- Carries the gearbox of a belt lift at the foot of a robot's tower, and ties the tower's three posts together there.
- Datum: the middle post's centreline and the deck's top. x to the right, z up.
- Posts: 30 mm wide, at x -122, 0 and 122, with M5 threads at z 28.5 and 71.5 in their front faces.
- Gearbox: in front, axis at x -53.8, z 26.5. Pilot 26 mm, four M4 threads on a 34 mm circle at 45 degrees, flange 42 mm square. Its shaft points rearward, and the belt runs 25 mm behind its face.
- Belt load on the shaft: up to 500 N upward.
- A sensor lead passes from front to rear at x 82, z 41.6.
- The deck is the lower limit.
- 150 a year, indoors.

Everything here lies in one plane, so a flat plate is enough: 6.35 mm 6061 aluminium, laser-cut, with the screw holes drilled.

The plate is 274 x 84 mm. It reaches the outer edges of the outer posts, and its lower edge clears the deck by 2.5 mm. Two screws in each post make it a stiff tie as well as a motor mount.

The belt pulls 25 mm behind the gearbox's face, so 500 N tries to tilt the gearbox with 12.7 N m. The plate takes that as twist between the middle and left posts. The nearer side gets a little over half, about 10 MPa beside the pilot hole, so thickness is there for stiffness.

A 26.3 mm hole centres the gearbox on its pilot, and four 4.5 mm holes let its screws come from behind. On the right, away from the belt's load, a 70 x 44 mm window lets the sensor lead through.

The model, in build123d:

```python
"""Motor plate, lying on its rear face: y is the height over the floor, and the deck's top is at y 233.5."""

import math
from build123d import *

STEEL = 4.76
ALU_THICK = 6.35
CLEAR = {3: 3.4, 4: 4.5, 5: 5.5, 6: 6.6}
PROFILE = (30, 60)
UPRIGHT_X = 122
FRAME_X = (-UPRIGHT_X, 0, UPRIGHT_X)
FRAME_HALF = UPRIGHT_X + PROFILE[0] / 2
MOTOR_PLATE_Z = (236, 320)
MOTOR_PLATE_SCREWS = [(x, z) for x in FRAME_X for z in (262, 305)]
CARRIAGE_X = 32
BELT_PITCH = 5
BELT_BACK = 1.17
TEETH = 20
PULLEY_R = BELT_PITCH * TEETH / (2 * math.pi)
BELT_X = -CARRIAGE_X - STEEL - BELT_BACK - PULLEY_R
DRIVE_Z = 260
GEARBOX_PILOT = 26
GEARBOX_PCD = 34


def sin(angle):
    return math.sin(math.radians(angle))


def cos(angle):
    return math.cos(math.radians(angle))


def circle_of(d, count, first, at=(0, 0)):
    return [(at[0] + d / 2 * cos(first + 360 * k / count), at[1] + d / 2 * sin(first + 360 * k / count)) for k in range(count)]


GEARBOX_SCREWS = circle_of(GEARBOX_PCD, 4, 45, (BELT_X, DRIVE_Z))


def holes(d, points):
    """Round holes in a sketch."""
    with Locations(*points):
        Circle(d / 2, mode=Mode.SUBTRACT)


def frame_plate_blank(heights):
    with Locations((0, sum(heights) / 2)):
        RectangleRounded(2 * FRAME_HALF, heights[1] - heights[0], 5)


with BuildPart() as plate:
    with BuildSketch():
        frame_plate_blank(MOTOR_PLATE_Z)
        holes(CLEAR[5], MOTOR_PLATE_SCREWS)
        holes(CLEAR[4], GEARBOX_SCREWS)
        holes(GEARBOX_PILOT + 0.3, [(BELT_X, DRIVE_Z)])
        with Locations((UPRIGHT_X / 2, sum(MOTOR_PLATE_Z) / 2)):
            RectangleRounded(70, 44, 10, mode=Mode.SUBTRACT)
    extrude(amount=ALU_THICK)

result = plate.part
```
